- The running surface of a drive wheel for indoor guided vehicles, which often turn on the spot.
- Datum: inner edge of the rim, the side toward the vehicle.
- Rim: steel, 133 mm outside, 50 mm wide, knurled and primed. Three grooves, 4 mm wide and 1 mm deep, are centred 13, 25 and 37 mm from the datum.
- Diameter on the floor: 150 mm.
- A fixed block stands 6.5 mm inward of the datum.
- Load: 100 kg rated, 1.3 kN at the end of the suspension's travel; 50 N m peak torque; 1.1 m/s.
- Dusty concrete, mopped damp, 5 to 40 °C. No marks on the floor.
- 400 a year.

Polyurethane of 85 Shore A carries the load in a thin layer and wears slowly. It is cast straight onto the rim and cures there, so no separate ring has to be stretched on or glued.

The layer is 8.5 mm thick. It fills the three grooves, which key it sideways, while the knurl and the primer take the torque. At peak the bond sees 50,000/66.5 = 752 N over 20,900 mm², less than 0.04 MPa.

Only the middle 26 mm of the tread is flat. Toward the edges the shoulders fall by 0.5 mm, which takes load off them and reduces scrubbing when the vehicle turns on the spot. The outer edge has a 3.5 mm radius, the inner 1.5 mm. The mould parts at the tread's inner seam, which keeps the flash off the flat band.

The model, in build123d:

```python
"""Tyre."""

from build123d import *

TYRE_D, TYRE_W, TYRE_OUTER_R, TYRE_INNER_R = 150, 50, 3.5, 1.5
TREAD_W, TREAD_CROWN = 26, 0.5  # the flat band between two seams; the shoulders fall away from it
RIM_D = 133
KEY_W, KEY_DEPTH, KEY_PITCH = 4, 1, 12  # three grooves in the rim's knurled bed key the tyre


class Round(float):
    """The radius of a corner in a half section; a plain number there is a chamfer."""


TYRE = [
    (RIM_D, 0), (TYRE_D - 2 * TREAD_CROWN, 0, Round(TYRE_INNER_R)), (TYRE_D, (TYRE_W - TREAD_W) / 2), (TYRE_D, (TYRE_W + TREAD_W) / 2),
    (TYRE_D - 2 * TREAD_CROWN, TYRE_W, Round(TYRE_OUTER_R)), (RIM_D, TYRE_W)]
TYRE_KEYS = [(RIM_D - 2 * KEY_DEPTH, RIM_D, (TYRE_W - KEY_W) / 2 + k * KEY_PITCH, KEY_W) for k in (-1, 0, 1)]


def half_section(corners):
    """The sketch that a turned piece is revolved from."""
    with BuildSketch(Plane.XZ) as section:
        Polygon(*[(d / 2, z) for d, z, *_ in corners], align=None)
        for d, z, *edge in corners:
            if edge:
                corner = section.vertices().sort_by_distance((d / 2, z, 0))[0]
                (fillet if isinstance(edge[0], Round) else chamfer)(corner, float(edge[0]))
    return section.sketch


def groove_section(inner, outer, start, width):
    return half_section([(inner, start), (outer, start), (outer, start + width), (inner, start + width)])


with BuildPart() as tyre:
    revolve(half_section(TYRE), Axis.Z)
    for key in TYRE_KEYS:
        revolve(groove_section(*key), Axis.Z)

result = tyre.part
```
